We need the raised seat that carries a motor's power receptacle above its frame. Datum: centre of the frame's milled seat, z up, y forward.

- The seat is 44 wide. An O-ring groove in it, 31.8 inside and 37.4 outside, has to be closed from above.
- Leads come up through a 27 × 11 slot centred at y 2; a bush in it stands 4 above the seat.
- The receptacle has a 44.5 square flange and four M3 × 40 screws at 34.9 spacing, which reach the frame. Its body is 33.4 across, and with its solder cups it hangs 16 below the flange. A gasket 0.8 thick lies between.
- An earth terminal for M5 is fixed at x 6, y −9.5; its screw runs on into the frame and must bond all three. Terminal, washer and head stack 6.6 high.

Outdoor-grade sealing, IP65; 4,000 a year.

A hollow box with a floor, wanted 4,000 times a year, is a natural die casting: A380, with 1° of draft outside and both ends faced.

It is 44 square at the top and 30.5 high. The solder cups then end 15.3 above the frame. The earth screw's head reaches 10.4, which leaves almost 5 mm for the leads to bend. The side walls are 3.5 at the top, thickened at the corners around the 3.4 mm screw holes. Those holes lie outside the O-ring and apart from the inner room, so they open no way into the motor.

The 3.5 mm floor is faced flat to close the O-ring's groove. It stays unpainted, as does a 10 mm spot face 3.8 above the foot, because the earth current passes through both. The slot for the leads is cast in.

The model, in build123d:

```python
"""Pedestal. Its faced foot closes the O-ring's gland and lies bare on the frame's milled seat; the earth terminal lies on a bare spot face inside."""

from functools import cache
from build123d import *

STOCK = 0.5  # left on die castings for machining
DRAFT = 1  # outer walls of die castings
RIB_DRAFT = 3
CLEAR = {3: 3.4, 4: 4.5, 5: 5.5, 6: 6.6}
SLOT_L, SLOT_W, SLOT_FORWARD = 27, 11, 2  # the way for the leads, forward of the receptacle's middle
PEDESTAL = 44
PEDESTAL_H = 30.5
PEDESTAL_WALL = 3.5
PEDESTAL_BOSS = 7
POWER = dict(flange=44.5, gasket=44.2, holes=34.9, hole=3.7, thread=38.1, bore=33.6, front=20.6, back=33.4, back_l=11)
EARTH_PLACE = (6, -9.5)
EARTH_M = 5
EARTH_BOSS_D = 10
EARTH_SEAT = 3.8


def profile(points, plane=Plane.XZ):
    """A closed outline through (u, v), or (u, v, radius) for a rounded corner; (r, z) unless a plane is given."""
    with BuildSketch() as outline:
        corners = [p[:2] for p in points]
        turning = sum(a[0] * b[1] - a[1] * b[0] for a, b in zip(corners, corners[1:] + corners[:1]))
        Polygon(*(corners if turning > 0 else corners[::-1]), align=None)
        for u, v, radius in (p for p in points if len(p) == 3):
            fillet(outline.vertices().sort_by_distance((u, v, 0))[0], radius)
    return plane * outline.sketch


def lead_slot(grow=0):
    """The way for the leads through frame and pedestal, seen from above, with y forward."""
    with BuildSketch() as slot:
        with Locations((0, SLOT_FORWARD)):
            SlotOverall(SLOT_L + 2 * grow, SLOT_W + 2 * grow)
    return slot.sketch


def square_opening(width, length, holes, boss):
    """The way for a receptacle's leads, between the bosses of its four screws."""
    inner = (holes - boss) / 2
    corner = [(width / 2, inner, 1.2), (inner, inner, 1.5), (inner, length / 2, 1.2)]
    half = corner + [(-x, y, r) for x, y, r in corner[::-1]]
    return profile(half + [(-x, -y, r) for x, y, r in half], Plane.XY)


@cache
def pedestal_room():
    with BuildPart() as room:
        opening = square_opening(PEDESTAL - 2 * PEDESTAL_WALL, PEDESTAL - 2 * PEDESTAL_WALL, POWER["holes"], PEDESTAL_BOSS)
        extrude(Plane.XY.offset(PEDESTAL_H + STOCK) * opening, amount=PEDESTAL_WALL - PEDESTAL_H - STOCK, taper=1.8 * DRAFT)
        fillet(room.edges().group_by(Axis.Z)[0], 0.3)
    return room.part


@cache
def pedestal_casting():
    with BuildPart() as pedestal:
        with BuildSketch(Plane.XY.offset(PEDESTAL_H + STOCK)):
            RectangleRounded(PEDESTAL, PEDESTAL, 3)
        extrude(amount=-PEDESTAL_H - 2 * STOCK, taper=DRAFT)
        add(pedestal_room(), mode=Mode.SUBTRACT)
        with BuildSketch(Plane.XY.offset(PEDESTAL_WALL)), Locations(EARTH_PLACE):
            Circle(EARTH_BOSS_D / 2)
        extrude(amount=EARTH_SEAT + STOCK - PEDESTAL_WALL, taper=2 * RIB_DRAFT)
        extrude(Plane.XY.offset(-STOCK) * lead_slot(), amount=PEDESTAL_WALL + 2 * STOCK, taper=-RIB_DRAFT, mode=Mode.SUBTRACT)
    return pedestal.part


with BuildPart() as pedestal:
    add(pedestal_casting())
    Box(2 * PEDESTAL, 2 * PEDESTAL, PEDESTAL_H, align=(Align.CENTER, Align.CENTER, Align.MIN), mode=Mode.INTERSECT)
    with GridLocations(POWER["holes"], POWER["holes"], 2, 2):
        Hole(CLEAR[3] / 2)
    with Locations((*EARTH_PLACE, EARTH_SEAT + STOCK)):
        CounterBoreHole(CLEAR[EARTH_M] / 2, EARTH_BOSS_D / 2, STOCK, 2 * EARTH_SEAT)

result = pedestal.part
```
